Sixteen of these arms join a casket's carrying bars to pivots on its walls; 4,800 are needed a year.
- Datum: pivot axis, with the arm hanging at rest. The bar, 32 mm round and parallel to the pivot, has its axis 82 mm below.
- The pivot is a 5 mm rivet through two ears, 15.6 mm wide over both. The ears stand on a flat upright plate 10 mm behind the pivot, 26 mm wide and reaching 35 mm above and below it.
- At rest the wall is 25 mm behind the bar's axis and the base 30 mm below it. Stay within 27 mm in front of that axis.
- The arm swings out 60 degrees and must then stop firmly against the plate.
- Worst load: 630 N straight up at the bar, swung out.
- The bar must not turn or slide in the arm.
- Seen close up; antique brass look.

The stop makes the shape. Above the pivot I give the arm a slanted heel that lies flat on the plate at 60 degrees and reaches 17 mm above the pivot. The load has a lever of 82 x sin 60 = 71 mm, so the heel presses with 630 x 71 / 17 = 2.6 kN. The rivet carries that in double shear at about 70 MPa.

At 4,800 a year, die-cast zinc with brass plating suits it. The arm is hollow from behind with 3 mm walls, which also gives the ears room inside. Bending at the pivot hole stays under 100 MPa.

The ring has a radius of 20 mm round a 32.8 mm bore, clear of wall and base. The arm tapers from 32 mm wide there to 23 mm at the pivot, with 1 degree of draft and a shallow flute in its face. A countersunk hole on the wall side takes a screw into the bar, out of sight.

CAD program (FreeCAD, mm):

```python
"""Arm, hanging at rest. The origin is on the bar's axis, with the pivot 82 mm above it; z points up and y towards the wall."""

import FreeCAD as App
import Part
from FreeCAD import Vector
from math import atan2, cos, degrees, radians, sin, tan

SCREW_HOLE = 4
SCREW_HEAD = 7.2
ARM_LONG, ARM_RING, ARM_WIDE, ARM_NECK, ARM_WALL, ARM_BORE = 82, 20, 32, 23, 3, 32.8
HEEL, SWING, DRAFT = 10, 60, 1  # pivot to clevis plate; the heel lies flat on it at SWING
PIVOT_HOLE = 5.2

HEEL_TIP = (-HEEL, ARM_LONG + HEEL * (1 + cos(radians(SWING))) / sin(radians(SWING)))
HEEL_ROOT = (HEEL, ARM_LONG + HEEL * tan(radians(SWING / 2)))
ARM_FOOT, ARM_CHIN = 9, (-ARM_RING + 0.5, 0)  # the floor of the hollow; where the face leaves the ring

X, Y = Vector(1, 0, 0), Vector(0, 1, 0)


def side_prism(points):
    """A prism along x from the (y, z) points of a side view."""
    outline = Part.makePolygon([Vector(-ARM_WIDE, y, z) for y, z in points + points[:1]])
    return Part.Face(outline).extrude(X * (2 * ARM_WIDE))


def arm_side():
    """An arm seen along its bar; the wall lies to the right."""
    ring = Part.makeCylinder(ARM_RING, 2 * ARM_WIDE, Vector(-ARM_WIDE, 0, 0), X)
    side = side_prism([ARM_CHIN, (HEEL, 0), HEEL_ROOT, HEEL_TIP])
    root = Vector(0, *HEEL_ROOT)
    edge = min(side.Edges, key=lambda e: e.CenterOfMass.distanceToPoint(root))
    return side.makeFillet(14, [edge]).fuse(ring).removeSplitter()


def arm_width(wall, inset, y):
    """The flared width of the arm less wall, with its sides drawn in by inset, as a wire at y."""
    flare = atan2((ARM_WIDE - ARM_NECK) / 2, 52 - 6)
    drop = inset * tan(flare / 2)  # keeps the flare parallel to itself
    wide, neck = ARM_WIDE / 2 - wall - inset, ARM_NECK / 2 - wall - inset
    half = [(wide, -2 * ARM_RING), (wide, 6 - drop), (neck, 52 - drop), (neck, 2 * ARM_LONG)]
    points = half + [(-x, z) for x, z in half[::-1]]
    return Part.makePolygon([Vector(x, y, z) for x, z in points + points[:1]])


def arm_block(side, wall, widest, both):
    """A side view, cut to the flared width of the arm less wall, and drafted from y = widest."""
    depth = widest + ARM_RING + 1
    block = Part.makeLoft(
        [arm_width(wall, 0, widest), arm_width(wall, depth * tan(radians(DRAFT)), widest - depth)],
        True,  # solid
        True,  # ruled
    )
    if both:
        block = block.fuse(block.mirror(Vector(0, 0, 0), Y))
    return block.common(side)


def flute_outline(depth):
    """The rounded triangle of the flute at a depth below the face, its sides sloping in by 30 degrees."""
    inset = depth * tan(radians(30))
    half = atan2(7, 66 - 10)  # half the angle at the lower tip
    x = 7 - 3 / tan((radians(90) - half) / 2)
    corners = [  # centre, radius, start and end angle
        (0, 10 + 1.5 / sin(half), 1.5, radians(180) + half, radians(360) - half),
        (x, 66 - 3, 3, -half, radians(90)),
        (-x, 66 - 3, 3, radians(90), radians(180) + half),
    ]
    arcs = [
        [
            Vector(cx + (radius - inset) * cos(a), depth, cz + (radius - inset) * sin(a))
            for a in (start, (start + end) / 2, end)
        ]
        for cx, cz, radius, start, end in corners
    ]
    edges = []
    for arc, following in zip(arcs, arcs[1:] + arcs[:1]):
        edges.append(Part.Arc(*arc).toShape())
        edges.append(Part.LineSegment(arc[2], following[0]).toShape())
    return Part.Wire(edges)


def arm_outside():
    lean = atan2(HEEL_TIP[0] - ARM_CHIN[0], HEEL_TIP[1])
    flute = Part.makeLoft([flute_outline(0), flute_outline(0.8)], True, True)  # the flute in its face
    flute.Placement = App.Placement(Vector(0, ARM_CHIN[0], 0), App.Rotation(X, -degrees(lean)))
    return arm_block(arm_side(), 0, 0, both=True).cut(flute)


def arm_hollow():
    lean = (HEEL_TIP[0] - ARM_CHIN[0]) / HEEL_TIP[1]
    skin = [(ARM_CHIN[0] + ARM_WALL + lean * z, z) for z in (ARM_LONG + 30, ARM_FOOT)]
    side = side_prism([*skin, (ARM_RING, ARM_FOOT - 1), (ARM_RING, ARM_LONG + 30)])
    return arm_block(side, ARM_WALL, ARM_RING + 1, both=False)


def arm_bore(out):
    """The drafted bore for the bar, running out to +x."""
    start = -ARM_WIDE / 2 - 1
    return Part.makeCone(
        ARM_BORE / 2,
        ARM_BORE / 2 + (out - start) * tan(radians(0.6)),
        out - start,
        Vector(start, 0, 0),
        X,
    )


pivot = Part.makeCylinder(PIVOT_HOLE / 2, 2 * ARM_WIDE, Vector(-ARM_WIDE, 0, ARM_LONG), X)

screw_top = Vector(0, ARM_RING, 0)
screw_hole = Part.makeCylinder(SCREW_HOLE / 2, ARM_RING / 2, screw_top, -Y)
screw_head = Part.makeCone(SCREW_HEAD / 2, 0, SCREW_HEAD / 2, screw_top, -Y)

result = (
    arm_outside()
    .cut(arm_hollow())
    .cut(arm_bore(ARM_WIDE))
    .cut(pivot)
    .cut(screw_hole.fuse(screw_head))
    .removeSplitter()
)
Part.show(result)
```
